- The rear long wall of a litter drawer that is pulled out sideways and then lifted out by hand. The drawer holds 20 kg.
- Measure x forward from the bay's rear edge, y inward from the door's inner face, z up from the bin's underside.
- A runner and its pan fill x 0 to 17.7 up to z 44.5, along the whole drawer. The heads of the pan's three screws stand out to x 19.9 at z 22.
- The bin's floor and end walls join this wall; the end walls stand at y 22.5 and 618.5.
- The door joins it at y 0.
- A felt seal wipes the rim at z 283.
- A 10 mm square latch bolt slides through the wall at y 12.5, z 144.
- Damp, gritty litter. 200 a year.

Someone carries this bin, so weight comes first. The wall is 1.5 mm aluminium 5052, which bends and welds well and weighs about 0.7 kg here.

A straight wall would have to stay clear of the runner over its full height. Instead it is stepped. Its outer face stands at x 21 up to z 49, 3.3 mm clear of the pan and 1.1 mm clear of its screw heads. It then slopes out over 20 mm of height to x 4.5 and runs up to the rim at 283. The 16.5 mm gained above the runner adds about 2 L, and the two bends stiffen the long sheet.

The wall runs 22.5 mm past the near end wall to reach the door, so door and bin become one weldment. The bolt passes through that extension in a 10.4 mm square hole, which steadies it close to where it catches.

CAD program (CadQuery, mm):

```python
"""Hopper back, drawn in the robot's axes: x runs rearward and the bay's rear edge is at x -147, the door's inner face at y -318.5 and the bin's underside at z 77."""

import math
import cadquery as cq

HALF = 320
PANEL_T = 1.5
PANEL_Y = HALF - PANEL_T
PULL_AT = (-269, 221)
BOLT_SIZE = 10
BOLT_DEPTH = 14
SHEET_T = 3
BAY_Z = (74, 364)
HOPPER_X, HOPPER_Y, HOPPER_Z = (-342.5, -151.5), (-296, 300), (BAY_Z[0] + SHEET_T, 360)  # 30 L
HOPPER_WAIST = 16.5
HOPPER_STEP_Z = (126, 146)

BOLT_WAY = (BOLT_DEPTH - HALF, PULL_AT[1])

# The back wall, which steps in between the runners.
x, (low, high) = HOPPER_X[1], HOPPER_Z
waist = x - HOPPER_WAIST
step_low, step_high = HOPPER_STEP_Z
rise = PANEL_T * math.tan(math.atan2(HOPPER_WAIST, step_high - step_low) / 2)

line = [(waist, low), (waist, step_low), (x, step_high), (x, high)]
beside = [
    (waist - PANEL_T, low),
    (waist - PANEL_T, step_low + rise),
    (x - PANEL_T, step_high + rise),
    (x - PANEL_T, high),
]


def bend(point):
    """The edge along y at a corner of the section."""
    return cq.selectors.NearestToPointSelector((point[0], (HOPPER_Y[1] - PANEL_Y) / 2, point[1]))


wall = (
    cq.Workplane("XZ", origin=(0, HOPPER_Y[1], 0))
    .polyline(line + beside[::-1])
    .close()
    .extrude(HOPPER_Y[1] + PANEL_Y)
    .edges(bend(line[1]) + bend(beside[2]))
    .fillet(PANEL_T)
    .edges(bend(beside[1]) + bend(line[2]))
    .fillet(2 * PANEL_T)
)

bolt_hole = (
    cq.Workplane("YZ", origin=(x, 0, 0))
    .center(*BOLT_WAY)
    .rect(BOLT_SIZE + 0.4, BOLT_SIZE + 0.4)
    .extrude(2 * PANEL_T, both=True)
)

result = wall.cut(bolt_hole)
```
